Sixteen battery cells stand in a row between two end plates. One of these parts along each side ties the plates together while the cells swell with age.

Datum: the middle of the module, at half the plates' height.
- End plates: outer faces at ±341.5 mm, sides at ±74.5, upright corners rounded 2 mm, 80 mm high.
- A plastic sheet, 0.5 mm thick, covers each side of the cells, flush with the plates' sides. It keeps this part off the cells' wrap.
- M6 threads in each outer face, 53 mm from the middle and 13 above and below half height.
- Circuit-board ribs on the same faces reach 36 mm from the middle. Keep clear of them.
- Lifting holes, 8 mm wide, lie 50 mm from the middle and 32 above half height. They must stay open.
- The next module's side is 11 mm away, and has the same part on it. A mica sheet, 1 mm thick, is stuck to one of the two.
- Pull: 3 kN. Dry, closed space.
- 2,400 a year.

At 3 kN a thin flat band is enough, and thin is what the 11 mm gap wants. A band 50 × 1.5 mm has 75 mm² and sees 40 MPa. Two of them back to back, with the mica, leave 7 mm between neighbouring modules.

Both ends turn in round the plates with a 2 mm inner radius, the same as the plates' corners. The swelling thrust then bears on the bent ends themselves, and the two screws at each end keep them from opening. How far the bends give at 3 kN is to be tested. Their holes are 6.6 mm.

The tabs stop 37 mm from the middle, 1 mm short of the ribs. A height of 50 keeps the band 3 mm below the lifting holes. It is cut and bent from galvanised sheet, which needs no further coating in a dry pack, and it is symmetrical, so it fits either side.

CAD program (CadQuery, mm):

```python
"""Module strap."""

import cadquery as cq

CELL = (148, 39.5, 95)
CELLS = 16
SIDE_T = 0.5
END_PAD = (5, 3.5)
END_T = 22
END_R = 2
STRAP_T = 1.5
STRAP_H = 50
STRAP_SCREW_X = 53
STRAP_PITCH = 26
STRAP_TIP_X = 37
CLEAR = {3: 3.4, 4: 4.5, 5: 5.5, 6: 6.6, 8: 9, 10: 11}
SIDES = (-1, 1)

STACK = CELLS * CELL[1] / 2  # half the length of a module's cells
MODULE_W = CELL[0] + 2 * SIDE_T
PLATE_Y = STACK + END_PAD[1]
MODULE_END = PLATE_Y + END_T


def rounded_block(x, y, r):
    """A block from the strap's tips out to x and to y both ways, its far corners rounded."""
    return (
        cq.Workplane("XY", origin=(STRAP_TIP_X, 0, 0))
        .box(x - STRAP_TIP_X, 2 * y, STRAP_H, centered=(False, True, True))
        .edges("|Z and >X")
        .fillet(r)
    )


def make_module_strap():
    """About the module's middle, on its +x side."""
    x, y = MODULE_W / 2, MODULE_END
    outer = rounded_block(x + STRAP_T, y + STRAP_T, END_R + STRAP_T)
    inner = rounded_block(x, y, END_R)
    screws = (
        cq.Workplane("XZ")
        .pushPoints([(STRAP_SCREW_X, s * STRAP_PITCH / 2) for s in SIDES])
        .circle(CLEAR[6] / 2)
        .extrude(y + 2 * STRAP_T, both=True)
    )
    return outer.cut(inner).cut(screws)


result = make_module_strap()
```
